In a breaker's closing toggle a pair of links joins the drive lever to the knee, 68 mm from pin to pin, and together they push with 2.6 kN as long as the contacts are closed. At the lever end an 11.95 mm pin must be free to turn, while at the knee a 12 mm hardened pin, on which needle rollers run, has to stay fixed to the links. The push leans by 15.5 degrees from the line between knee and cam shaft, and two guide links, at 46 degrees to that line on its other side, hold the knee back. Once the cam has moved away, a hardened prop latch 4.5 mm wide with a flat end, standing 12.5 mm from the knee pin's axis, must catch each link after it has dropped by 0.5 mm; 3,000 links are needed a year, running indoors, lightly greased, for 10,000 operations.

Pin pressure is mild here: 1.3 kN on 12 x 4.76 mm is 23 MPa. The prop latch decides the material. It stands on the line from the cam shaft to the knee, and takes more than the link's own push: each guide link pulls with 1.3 x sin 15.5° / sin 46° = 0.48 kN, so each rim bears on its latch with 1.3 x cos 15.5° + 0.48 x cos 46°, about 1.6 kN. To be caught after 0.5 mm, the knee end needs a round rim of 12 mm radius, and a flat edge 4.5 mm wide then bears on it. By the line-contact formula, 0.418 x sqrt(1,600 x 206,000 / (4.5 x 12)) is about 1,030 MPa. Mild steel would start to dent at some 400 MPa. So the link is 42CrMo4, which has the strength for it when tempered.

It is a plain cut bar, 4.76 mm thick, slightly wider than the latch. The lever end has a radius of 10.5 mm, and straight tangents join the two ends.

Both eyes are reamed in one jig, so a pair has the same length and shares the load. The lever's eye is 12 mm, for free turning. The knee's is 11.97 mm, so the pin is pressed in at its full size. Each mouth has a 0.3 mm lead-in.

The part in CadQuery (millimetres):

```python
"""Main link."""

from math import acos, cos, degrees, radians, sin

import cadquery as cq


def polar(radius, angle, centre=(0, 0)):
    return centre[0] + radius * cos(radians(angle)), centre[1] + radius * sin(radians(angle))


CENTRE = (0, 0)
T_PLATE = 4.76
PRESS = 0.03
PIN_LEAD = 0.3
PIN_D = 12
MAIN_LINK = 68
KNEE_SEAT = PIN_D - PRESS
KNEE_EYE_R = 12


def arm(length, start_r, end_r):
    """A lever's arm: two round ends and their tangents."""
    end = (length, 0)
    spread = degrees(acos((start_r - end_r) / length))
    heel = [polar(start_r, angle) for angle in (spread, 180, -spread)]
    toe = [polar(end_r, angle, end) for angle in (-spread, 0, spread)]
    return (
        cq.Workplane("XY")
        .moveTo(*heel[0])
        .threePointArc(heel[1], heel[2])
        .lineTo(*toe[0])
        .threePointArc(toe[1], toe[2])
        .close()
    )


def make_main_link():
    """The knee pin is pressed into its wider end, whose rim bears on the prop latch."""
    knee = (MAIN_LINK, 0)
    return (
        arm(MAIN_LINK, 10.5, KNEE_EYE_R)
        .extrude(T_PLATE)
        .faces(">Z").workplane(origin=(*CENTRE, 0)).hole(PIN_D)
        .faces(">Z").workplane(origin=(*knee, 0)).hole(KNEE_SEAT)
        # a lead-in at both mouths of each bore
        .edges("%CIRCLE")
        .filter(lambda edge: edge.radius() < PIN_D / 2 + 0.1)
        .chamfer(PIN_LEAD)
    )


result = make_main_link()
```
